Please design the seal between a purge exhaust unit and the steel cover that it hangs on, inside a paint robot's foot. Datum is the centre of the outlet. The unit's flat face is 84 × 60 mm, the long side along x. Its outlet pipe, 20 mm across, passes through the joint, and the cover's hole for it is 21 mm. Two M5 screws at x ±32 pull the faces together until they stand 0.8 mm apart. The air inside is at up to 5 kPa and must not leak past the pipe, and solvent vapour can reach the joint from outside. Nothing moves. We need 300 a year.

The joint is flat, still and lightly loaded, but it sees solvent, so I cut it from 1 mm fluoroelastomer sheet. Closed to 0.8 mm, the rubber is squeezed by a fifth. A water jet cuts the outline without a die, which 300 pieces would hardly repay. It mustn't be cut by laser: burnt fluoroelastomer gives off hydrogen fluoride, which is poisonous and eats the machine.

Only two screws press on the seal, so rubber far from the line between them would do little. I make it 78 × 34 mm with 12 mm corners, inside the unit's face on every side. The middle hole is 21 mm, like the cover's, and leaves at least 6.5 mm of rubber round the pipe. The screw holes are 5.5 mm, with 4.25 mm left beyond each toward the ends.

The model, in FreeCAD:

```python
"""Exhaust gasket."""

import FreeCAD as App
import Part
from FreeCAD import Vector

CLEARANCE = {3: 3.4, 4: 4.5, 5: 5.5, 6: 6.6, 8: 9, 10: 11}

GASKET = 1
EXHAUST, EXHAUST_PORT = (84, 60, 42), 20
EXHAUST_SCREWS = [(-32, 0), (32, 0)], 5


def bolt_holes(screws):
    points, size = screws
    return [Part.makeCylinder(CLEARANCE[size] / 2, GASKET, Vector(x, y, 0)) for x, y in points]


length = EXHAUST[0] - 6
plate = Part.makeBox(length, 34, GASKET, Vector(-length / 2, -17, 0))
upright = [e for e in plate.Edges if e.BoundBox.ZLength > GASKET / 2]
plate = plate.makeFillet(12, upright)

port = Part.makeCylinder(EXHAUST_PORT / 2 + 0.5, GASKET)
result = plate.cut([port] + bolt_holes(EXHAUST_SCREWS))
Part.show(result)
```
